- A child of three or older turns this with finger and thumb to wind a clockwork toy.
- It sits on an upright steel stem 2.0 mm in diameter, knurled near its end. Datum is the stem's top end.
- The highest part of the toy's back near the stem is 9.9 mm below the datum. Fingertips need some room above it.
- Torque when fully wound is about 14 N mm.
- The knob turns slowly backward while the toy walks.
- It must not pull off or slip round on the stem.
- Tools open in one line, along the stem. There is no paint line, and the knob should stand out in colour.
- Quantity: 200,000 a year.

The grip is 5.7 mm across. At 14 N mm each fingertip pushes with 14/5.7 = 2.5 N, which a small child can manage. Twenty-four ribs, 0.22 mm deep, keep the fingers from slipping. They run along the stem, so they leave the tool without side cores, and their ends are bevelled.

I mould it in red acetal, which is tough enough to stay pressed on the stem. The bore tapers from about 1.98 to 1.90 mm on the 2.0 mm stem and is 6 mm deep, with a lead-in at its mouth. The knurl bites into it and carries the torque.

Below the grip a 4 mm collar, 1.9 mm high, lifts the ribs away from the back. The knob's lower end stays 3.9 mm above it. A rounded three-cornered badge, 1.2 mm high, closes the top. Whether the press fit holds against a hard pull has to be tested.

The model, in build123d:

```python
"""Knob. Here z = 0 is its lower end, 6 mm below the stem's top end; STEM_Z and KNOB_Z are heights in the whole toy."""

import math
from build123d import *

DRAFT = 1
GRIP = 0.06  # on the diameter of a press fit
LEAD_IN = 0.3
STEM_D, STEM_Z = 2, (22, 54.8)
KNOB_Z, KNOB_D, KNOB_H = 48.8, 5.7, 7.3
COLLAR_D, COLLAR_H = 4, 1.9
KNOB_RIBS, RIB_DEPTH = 24, 0.22
BADGE_R, BADGE_H = 3.3, 1.2


def polar(radius, angle, about=(0, 0)):
    return about[0] + radius * math.cos(math.radians(angle)), about[1] + radius * math.sin(math.radians(angle))


step, r, height = 360 / KNOB_RIBS, KNOB_D / 2, KNOB_H - COLLAR_H
bore, depth = (STEM_D - GRIP) / 2, STEM_Z[1] - KNOB_Z
with BuildPart() as knob:
    for z, size in ((COLLAR_H, r), (KNOB_H, r - height * math.tan(math.radians(DRAFT)))):
        with BuildSketch(Plane.XY.offset(z)):
            with BuildLine():
                for k in range(KNOB_RIBS):
                    ThreePointArc(polar(size - RIB_DEPTH, step * (k - 0.5)), polar(size, step * k), polar(size - RIB_DEPTH, step * (k + 0.5)))
            make_face()
    loft(ruled=True)
    with BuildSketch(Plane.XZ):  # the ribs' ends are bevelled
        Polygon((r - 0.5, COLLAR_H), (r + 0.5, COLLAR_H), (r + 0.5, COLLAR_H + 1.2), align=None)
        Polygon((r - 0.45, KNOB_H), (r + 0.5, KNOB_H - 0.9), (r + 0.5, KNOB_H), align=None)
    revolve(axis=Axis.Z, mode=Mode.SUBTRACT)
    with BuildSketch(Plane.XY.offset(COLLAR_H)):
        Circle(COLLAR_D / 2)
    extrude(amount=-COLLAR_H, taper=DRAFT)
    with BuildSketch(Plane.XY.offset(KNOB_H)) as badge:
        RegularPolygon(BADGE_R, 3)
        fillet(badge.vertices(), 1.05)
    extrude(amount=BADGE_H)
    with BuildSketch(Plane.XZ):
        Polygon((0, 0), (bore + LEAD_IN, 0), (bore + 0.02, LEAD_IN), (bore - 0.02, depth), (0, depth), align=None)
    revolve(axis=Axis.Z, mode=Mode.SUBTRACT)

result = knob.part
```
